Each leg of a conveyor support ends in a plate that carries the rail, and that plate is your part.

Take the rail's inner face and the leg's centreline as datums. The rail is an outward-facing channel, 49 mm wide underneath, with a 6.35 mm web at its inner face. Two 3/8 in bolts come down through its flange, 24.5 mm outside the inner face and 57.15 mm either side of the centreline, with 19 mm flanged nuts below.

The leg is a channel with a 76.2 mm web and 36 mm flanges, all 5.5 mm thick, welded on from below. Its back is 42.5 mm outside the rail's inner face, and its open side faces inward. The rail ends 82.5 mm from the leg's centreline, and nothing may stick out past that.

As a worst case, put the whole 10,000 N load on a single leg. Indoors, oily. 480 a year.

The rail's load comes down through its web, and that web misses the leg. It covers the first 6.35 mm from the inner face, while the leg starts 6.5 mm out. The plate therefore has to carry the force sideways: 10,000 N with a lever of 3.3 mm, or 33 N m. The leg is open on that side, so only its two flanges take the force there. Spread at 45 degrees to the middle of the 8 mm plate, each 5.5 mm flange works a strip 13.5 mm wide. Over both strips that is 115 MPa, about half of the 235 MPa at which S235 yields. Its inner edge lies flush with the rail's, fully under the web.

It is S235 plate, lasered flat, welded to the leg and powder-coated with it. The length of 152.4 mm puts both bolts outside the leg, where the nuts clear its flanges by 9.5 mm and a spanner can reach them. It also stops 6 mm short of the rail's end. The width of 44.45 mm covers the leg's full depth.

The 11.1 mm holes leave 0.8 mm round the bolts to line up a welded support.

The model, in OpenSCAD:

```openscad
// Leg top plate. Its edge on x = 0 lies flush with the back of the rail's web, which bears on it.

$fn = 96;

INCH = 25.4;
RAIL_FLANGE = 49;
FLANGE_GAUGE = RAIL_FLANGE / 2;  // back of the web to the bolt line
BOLT_HOLE = 11.1;
CORNER_R = 1;
TOP_PLATE_T = 8;
TOP_PLATE_W = 1.75 * INCH;
FOOT_L = 6 * INCH;
SUPPORT_HOLES = 4.5 * INCH;

linear_extrude(TOP_PLATE_T)
    difference() {
        translate([0, -FOOT_L / 2])
            offset(r = CORNER_R) offset(delta = -CORNER_R)
                square([TOP_PLATE_W, FOOT_L]);
        for (y = [-1, 1] * SUPPORT_HOLES / 2)
            translate([FLANGE_GAUGE, y])
                circle(d = BOLT_HOLE);
    }
```
